- Ties the lower end of a drone motor's fixed post to the spokes of the cage under the propeller.
- Datum: the end face of the post, z up toward the motor.
- Post: 3 mm across, tapped M1.6, 3.5 deep; an M1.6 × 3 screw with a 3.2 mm head comes from below.
- Sixteen carbon spokes of 0.8 mm, evenly spaced, axes at z −1.2, inner ends at radius 8.1. They are bonded in.
- The motor's bell, radius 8.9, turns at z +0.5.
- When the drone is folded, another hub comes close: nothing below z −3.1.
- Worst load: 1.2 N along the axis, if this hub carries the whole thrust. Vibration at 200 to 300 Hz.
- 2,000,000 a year, four to a drone.

ABS takes adhesive well, and the spokes depend on it. Two million a year calls for a moulding that drops out of a plain two-part tool, so every spoke seat is open toward the motor.

Each seat is a round-bottomed groove, 0.9 mm for the 0.8 mm rod. Its flared mouth leads the spoke in and holds the adhesive. The disc has a radius of 10.1 mm with a small bump at each spoke, so that the rod is held for about 2.5 mm.

The rim of the disc stays at z −0.2, 0.7 mm clear of the bell, and only a 4.6 mm boss rises to meet the post. Under the screw head 1.3 mm of plastic remains, which leaves 1.7 mm of thread in the post. The head sinks flush, and the whole hub is 2.6 mm deep. A ring-shaped pocket between boss and spokes saves weight and evens the walls.

CAD program (build123d, mm):

```python
"""Lower hub. z points up toward the motor; the post's end face, the brief's datum, lies at z = -10.1 here."""

import math
from functools import cache
from build123d import *

DRAFT = 1
SPOKES = 16
SPOKE_D = 0.8
LOWER_SPOKE_Z = -11.3
SPOKE_PITCH = 360 / SPOKES
SPOKE_SEAT = 7.8
HUB_R = 10.1
LOWER_HUB_TOP, LOWER_HUB_UNDER = -10.3, -12.7
POST_END = -10.1
CUT = Mode.SUBTRACT


def tan(degrees):
    return math.tan(math.radians(degrees))


def symmetric(half):
    return [*half, *[(-x, y) for x, y in reversed(half) if x]]


def outline(points, radius=0, inset=0, plane=Plane.XY):
    """A face through points, with round corners."""
    turn = sum(a[0] * b[1] - b[0] * a[1] for a, b in zip(points, [*points[1:], points[0]]))
    with BuildSketch(plane) as sketch:
        Polygon(*(points if turn > 0 else points[::-1]), align=None)
        if inset:
            offset(amount=-inset, kind=Kind.INTERSECTION)
        if radius:
            fillet(sketch.vertices(), radius)
    return sketch.sketch.face()


def level(z):
    return Plane.XY.offset(z)


def post(x, y, z0, z1, d, draft=DRAFT):
    """A round post that is d across at its free end z1, and grows toward z0."""
    root = d / 2 + abs(z1 - z0) * tan(draft)
    plane = Plane((x, y, z0), x_dir=(1, 0, 0), z_dir=(0, 0, z1 - z0))
    return Solid.make_cone(root, d / 2, abs(z1 - z0), plane) if draft else Solid.make_cylinder(d / 2, abs(z1 - z0), plane)


def rod(plane, d, start, end):
    return Solid.make_cylinder(d / 2, end - start, plane.offset(start))


def spokes(upper):
    """The angles of the spokes; if upper is true, the first is left out."""
    return [k * SPOKE_PITCH for k in range(upper, SPOKES)]


def turned(points):
    """A profile (radius, z), revolved about z."""
    return Solid.revolve(outline(points, plane=Plane.XZ), 360, Axis.Z)


def hub_face(z):
    with BuildSketch(level(z)) as face:
        Circle(HUB_R)
        with PolarLocations(HUB_R - 1, SPOKES):
            Circle(1.5)
    return face.sketch.face()


def spoke_grooves(upper, z, toward):
    """A round-bottomed seat for each spoke; its flared mouth, toward the motor, leads the spoke in and holds the adhesive."""
    half = SPOKE_D / 2 + 0.05
    mouth = outline(symmetric([(half, 0), (half, toward * 0.5), (half + 0.5, toward * 1.5)]), plane=Plane.YZ.offset(SPOKE_SEAT))
    groove = rod(Plane.YZ, 2 * half, SPOKE_SEAT, HUB_R + 1) + Solid.extrude(mouth, (HUB_R + 1 - SPOKE_SEAT, 0, 0))
    return [Rot(0, 0, a) * Pos(0, 0, z) * groove for a in spokes(upper)]


@cache
def make_lower_hub():
    with BuildPart() as hub:
        extrude(hub_face(LOWER_HUB_TOP), LOWER_HUB_UNDER + 0.25 - LOWER_HUB_TOP)
        add(turned([(0, -11), (HUB_R - 0.3, -11), (HUB_R - 0.3, LOWER_HUB_UNDER + 0.25), (HUB_R - 1.2, LOWER_HUB_UNDER), (0, LOWER_HUB_UNDER)]))
        add(turned([(2.8, -9), (6.9, -9), (6.7, LOWER_HUB_UNDER + 1.2), (3.0, LOWER_HUB_UNDER + 1.2)]), mode=CUT)
        add(post(0, 0, -11, POST_END, 4.6, 0))
        add(spoke_grooves(False, LOWER_SPOKE_Z, 1), mode=CUT)
        with Locations(Plane((0, 0, LOWER_HUB_UNDER), z_dir=(0, 0, -1))):
            CounterBoreHole(0.9, 1.8, 1.3)
    return hub.part


result = make_lower_hub()
```
